- The plate closes the end of a mass filter and carries the ion source above it. Ions enter the filter through its middle.
- Datum: the ends of the four filter rods, and the axis. The circle between the rods is 5.56 mm across.
- Below: a stainless support tube, 30 mm outside, 26 mm inside, ending at 1.5 mm. The plate is welded to it.
- Above: electrodes on insulators, clamped by four M2 screws on a 10 mm radius at 0, 90, 180 and 270°. The screws come from above.
- Five leads, 1.6 mm thick, pass on an 11.5 mm radius at 120, 150, 240, 300 and 330°. They carry up to 100 V and need 1 mm of clearance.
- Room: up to 4 mm above the datum.
- Ultra-high vacuum, 1e-10 mbar, bakes at 200 °C. Quantity 1,000 a year.

A flat plate does all of this, so I laser cut it from 2 mm 304L, the steel of the tube it is welded to. It is 30 mm across, flush with the tube.

The thickness serves the screws: 2 mm gives an M2 thread five turns, and the holes are tapped right through, so they trap no gas.

The ions' opening is 3.5 mm, well inside the 5.56 mm circle between the rods, so the beam starts away from their surfaces.

For the leads I cut four equal slots, 3.6 mm wide, each spanning two lead positions. A 1.6 mm lead then has 1.0 mm of clearance from the plate on each side. The tube comes closer: its bore leaves the leads 13 − 12.3 = 0.7 mm, which is 0.3 mm too little. Before the plate is welded on, the bore must be cut back to a radius of 13.3 mm at the five leads, in line with the slots. Only three slots are needed, but with four the plate fits in any quarter turn. Outside the slots 15 − 13.3 = 1.7 mm of rim remains for the weld.

The model, in CadQuery:

```python
"""Source base. z = 0 is its underside, 1.5 mm above the ends of the rods."""

from math import cos, radians, sin
import cadquery as cq

PIN_R = 11.5
PINS = {"RFA": 30, "RFB": 60, "TP": 120, "FOCUS": 150, "HV": 210, "FIL-": 240, "FIL+": 300, "ANODE": 330}
LEAD_CLEAR = 3.6
SUPPORT_D = 30
STACK_R = 10
APERTURE_T = 2
APERTURE_D = 3.5
QUARTERS = (0, 90, 180, 270)
DIAGONALS = (45, 135, 225, 315)


def lead_slots(width, depth):
    """Four slots, each round two lead positions."""
    half = radians(PINS["RFB"] - PINS["RFA"]) / 2
    return (
        cq.Workplane("XY")
        .polarArray(PIN_R * cos(half), DIAGONALS[0], 360, len(DIAGONALS))
        .slot2D(2 * PIN_R * sin(half) + width, width, 90)
        .extrude(depth)
    )


t = APERTURE_T
opening = APERTURE_D
hole = 2

plate = (
    cq.Workplane("XY")
    .circle(SUPPORT_D / 2)
    .circle(opening / 2)
    .polarArray(STACK_R, QUARTERS[0], 360, len(QUARTERS))
    .circle(hole / 2)
    .extrude(t)
    .cut(lead_slots(LEAD_CLEAR, t))
)

result = plate
```
